This floor closes a drone's nose from below and carries its electronics. Datum: middle of the front frame; x forward, z up. The frame leans back 6°, so x rises toward the nose when the drone stands.

- Frame: underside at z -29, M4 threads at (36, ±35) and (36, ±110).
- Nose cover: its rim is at z -72, with outer corners at (178, ±60) and (142, ±179) and a 2 mm wall. It is open to the rear for the frame, so the rim ends at (59, ±210). It has bosses for tapping screws at (100, ±128), z 10.
- Circuit board, 76 × 130 mm, centred at (96, 0), with screws 4.5 mm in from its edges and 8 mm of air below.
- Stereo camera on top, M3 at (163, ±18); pilot camera underneath, M3 at (144, ±18), its lead going up between them.
- Two lamps on top, M3 at (121, ±177.5) and (117.5, ±168).

The units weigh under half a kilo. Spray and rinse water may get in and must get out. 20,000 a year.

I mould it in ASA, which stands sun and weather, with a 2.5 mm floor.

The frame's underside is 43 mm above the cover's rim, so the floor is stepped: a lip screws under the frame, a steep wall drops from it, and the main floor lies level with the rim, 0.4 mm inside the cover's wall. Four ribs brace the step, because the lip carries the rear of the floor. Ribs of 2.4 mm would be nearly as thick as the floor, where some 60% is usual, and would leave sink marks on its outside. So they are 1.6 mm at the foot, with 0.5° of draft and 0.6 mm blends; that leaves 1 mm at their tops.

Two hollow towers rise to z 10 to meet the cover's bosses. Their screws go up inside them from below, so none shows on top. They are hollow, as solid posts of that height would sink.

The board stands on four bosses 8 mm high, above any water. Three 3 mm drains lie at the foot of the step, where the floor is lowest when the drone stands. A 12 mm hole lets the pilot camera's lead through. The other inside corners are blended 1.2 mm, where the step and towers meet the floor.

The model, in build123d:

```python
"""Nose floor."""

from math import atan2, radians, sin, tan
from build123d import *

Z = Vector(0, 0, 1)
BOTH = (-1, 1)
CUT = Mode.SUBTRACT
FRAME_H = 58
BEAD_Y = (35, 110)  # ribs of the frame, whose feet take this floor's screws
FLOOR_SCREWS = [(36, s * y) for y in BEAD_Y for s in BOTH]
COVER_WALL = 2
WALL_BLEND = 1.2
NOSE_RIM = -72
FLOOR_T = 2.5
FLOOR_LIP = 30
NOSE_FACETS = [((0, 0, 50), (0, 0, 1)), ((42, 0, 50), (0.42, 0, 1)), ((0, 168, 50), (0, 0.3, 0.95)), ((0, 214, NOSE_RIM), (0, 1, 0.03)), ((178, 0, NOSE_RIM), (1, 0, 0.04)),
               ((178, 60, NOSE_RIM), (1, 0.3, 0.05)), ((58, 210, NOSE_RIM), (0.364, 1, 0.05)), ((-34, 0, NOSE_RIM), (-1, 0, 0.03))]
TOWERS = {"Front": [(100, s * 128) for s in BOTH], "Rear": [(88, s * 179) for s in BOTH]}
TOWER_TOP = {"Front": 10, "Rear": 46}
LAMP_AT = (124, 186)
LAMP_TURN = 70
BOARD_EDGE = 4.5
BOARD_LIFT = 8
BOARDS = {"Power": ((82, 0), (68, 170)), "Spray": ((79, -128), (62, 74)), "Avionics": ((96, 0), (76, 130))}
UNIT_PITCH = 36
GIMBAL_X = 144
STEREO_X = 163


def outline(*corners):
    """A face through corners (x, y), or (x, y, radius) where they are rounded."""
    if sum(a[0] * b[1] - a[1] * b[0] for a, b in zip(corners, corners[1:] + corners[:1])) < 0:
        corners = corners[::-1]
    points, stops, edges = [Vector(c[0], c[1]) for c in corners], [], []
    for k, (corner, p) in enumerate(zip(corners, points)):
        back, on = (points[k - 1] - p).normalized(), (points[(k + 1) % len(points)] - p).normalized()
        r, half = corner[2] if len(corner) > 2 else 0, radians(back.get_angle(on)) / 2
        stops.append((p + back * (r / tan(half)), p + on * (r / tan(half))))
        if r:
            edges.append(Edge.make_three_point_arc(stops[-1][0], p + (back + on).normalized() * (r / sin(half) - r), stops[-1][1]))
    face = Face(Wire(edges + [Edge.make_line(a[1], b[0]) for a, b in zip(stops, stops[1:] + stops[:1])]))
    return face if face.normal_at().Z > 0 else -face


def rounded(x, y, length, width, r):
    return [(x + a * length / 2, y + b * width / 2, r) for a, b in ((-1, -1), (1, -1), (1, 1), (-1, 1))]


def oblong(x, y, length, width, r=0):
    return outline(*rounded(x, y, length, width, r))


def prism(face, start, end, draft=0, on=Plane.XY):
    """The face, drawn on a plane, from start to end along its normal; it narrows by the draft on its way."""
    rise = Z * abs(end - start)
    solid = Solid.extrude_taper(face, rise, draft) if draft else Solid.extrude(face, rise)
    return (solid if end > start else solid.mirror(Plane.XY)).moved(on.location * Pos(0, 0, start))


def round_bar(at, along, d, length, draft=0):
    """A boss, pin or cored hole that narrows by the draft on its way."""
    on = Plane(at, z_dir=along)
    return Solid.make_cone(d / 2, d / 2 - length * tan(radians(draft)), length, on) if draft else Solid.make_cylinder(d / 2, length, on)


def block(x0, x1, y0, y1, z0, z1):
    return Solid.make_box(abs(x1 - x0), abs(y1 - y0), abs(z1 - z0), Plane((min(x0, x1), min(y0, y1), min(z0, z1))))


def across(corners, half_width):
    """Corners (x, z) of a side view, extruded to both sides."""
    return prism(outline(*corners), -half_width, half_width, on=Plane.XZ)


def faceted(facets, r, less=0):
    """A convex body, alike on both sides of y = 0, bounded by facets (point, normal) with edges of radius r; less takes an even layer off it."""
    core = block(-900, 900, -900, 900, -900, 900)
    for point, normal in facets:
        for s in BOTH if normal[1] else (1,):
            out = Vector(normal[0], s * normal[1], normal[2]).normalized()
            core = core.split(Plane(Vector(point[0], s * point[1], point[2]) - out * (r or less), z_dir=out), Keep.BOTTOM)
    return core.offset_3d([], r - less, kind=Kind.ARC) if r else core


def creases(shape, hollow=True):
    """The edges where faces meet in a sharp inside corner, or else in a sharp outside one."""
    normals = {}
    for face in shape.faces():
        for edge in face.edges():
            normals.setdefault(edge, []).append(face.normal_at(edge @ 0.5))
    return ShapeList(edge for edge, n in normals.items() if n[0].get_angle(n[-1]) > 10 and (n[0].cross(n[-1]).dot(edge % 0.5) < 0) == hollow)


def corner_screws(size, at=(0, 0)):
    return [(at[0] + a * (size[0] / 2 - BOARD_EDGE), at[1] + b * (size[1] / 2 - BOARD_EDGE)) for a in BOTH for b in BOTH]


def point(place, x=0, y=0, z=0):
    return (place * Pos(x, y, z)).position


LAMP = {s: Pos(LAMP_AT[0], s * LAMP_AT[1], NOSE_RIM + FLOOR_T) * Rot(0, 0, s * LAMP_TURN) for s in BOTH}


def floor_plan(facets, rim, start):
    """A floor's outline: inside its cover's rim, from x = start on."""
    inside = faceted([*facets, ((0, 0, rim + FLOOR_T - COVER_WALL - 0.4), (0, 0, -1)), ((start - COVER_WALL - 0.4, 0, 0), (-1, 0, 0))], 0, COVER_WALL + 0.4)
    corners = inside.faces().sort_by(Axis.Z)[0].vertices()
    return outline(*[(v.X, v.Y, 4) for v in sorted(corners, key=lambda v: atan2(v.Y, v.X - 80))])


def tower_wells(end, z):
    return [round_bar((x, y, TOWER_TOP[end] - FLOOR_T), -Z, 7, TOWER_TOP[end] - z, -1.5) for x, y in TOWERS[end]]


def floor_fittings(floor, end, z, boards):
    """Adds a floor's two screw towers and the bosses of its boards, and blends them and its step in; z is its upper face."""
    add([round_bar((x, y, TOWER_TOP[end]), -Z, 11, TOWER_TOP[end] - z + 1, -1.5) for x, y in TOWERS[end]])
    screws = [at for name in boards for at in corner_screws(BOARDS[name][1], BOARDS[name][0])]
    add([round_bar((x, y, z), Z, 6.3, BOARD_LIFT, 1) for x, y in screws])
    fillet(creases(floor.part).filter_by_position(Axis.Z, z - 0.1, TOWER_TOP[end]), WALL_BLEND)
    add(tower_wells(end, z), mode=CUT)
    add([round_bar((x, y, TOWER_TOP[end]), -Z, 3.2, FLOOR_T) for x, y in TOWERS[end]], mode=CUT)
    add([round_bar((x, y, z - 1), Z, 2.3, BOARD_LIFT + 1) for x, y in screws], mode=CUT)


NOSE_STEP = [(FLOOR_LIP, -FRAME_H / 2 - FLOOR_T), (45, -FRAME_H / 2 - FLOOR_T, WALL_BLEND), (49, NOSE_RIM, WALL_BLEND + FLOOR_T)]  # the floor's underside, from the frame down

z, (lip, knee, foot) = NOSE_RIM + FLOOR_T, NOSE_STEP
with BuildPart() as floor:
    add(across([lip, knee, foot, (62, NOSE_RIM), (62, z), (foot[0] + FLOOR_T - 0.2, z), (knee[0] + FLOOR_T, knee[1] + FLOOR_T, foot[2]), (lip[0], lip[1] + FLOOR_T)], 170))
    add(prism(oblong(40, 0, 100, 320), NOSE_RIM, 0, 2), mode=Mode.INTERSECT)
    add(prism(floor_plan(NOSE_FACETS, NOSE_RIM, 60), NOSE_RIM, z, 2))
    floor_fittings(floor, "Front", z, ("Avionics",))
    # the ribs come after the other blends; they are thin and blended less, so that the floor doesn't sink under them
    gusset = across([(foot[0] + 1, z - 1), (110, z - 1), (110, z + 2), (knee[0] + 1.5, knee[1] - 4)], 200)
    add([prism(oblong(80, s * y, 100, 1.6), z - 1, z + 36, 0.5) & gusset for y in (75, 150) for s in BOTH])
    fillet(creases(floor.part).filter_by_position(Axis.Z, z - 0.1, knee[1]), 0.6)
    add([round_bar((x, y, -FRAME_H / 2), -Z, 4.5, FLOOR_T) for x, y in FLOOR_SCREWS], mode=CUT)
    add([round_bar((x, s * UNIT_PITCH / 2, z), -Z, 3.4, FLOOR_T) for x in (GIMBAL_X, STEREO_X) for s in BOTH], mode=CUT)
    add([round_bar(point(LAMP[s], x), -Z, 3.4, FLOOR_T) for x in (-9, -19) for s in BOTH], mode=CUT)
    add(round_bar((GIMBAL_X, 0, z), -Z, 12, FLOOR_T), mode=CUT)
    add([round_bar((foot[0] + 6, y, z), -Z, 3, FLOOR_T) for y in (-110, 0, 110)], mode=CUT)  # drains

result = floor.part
```
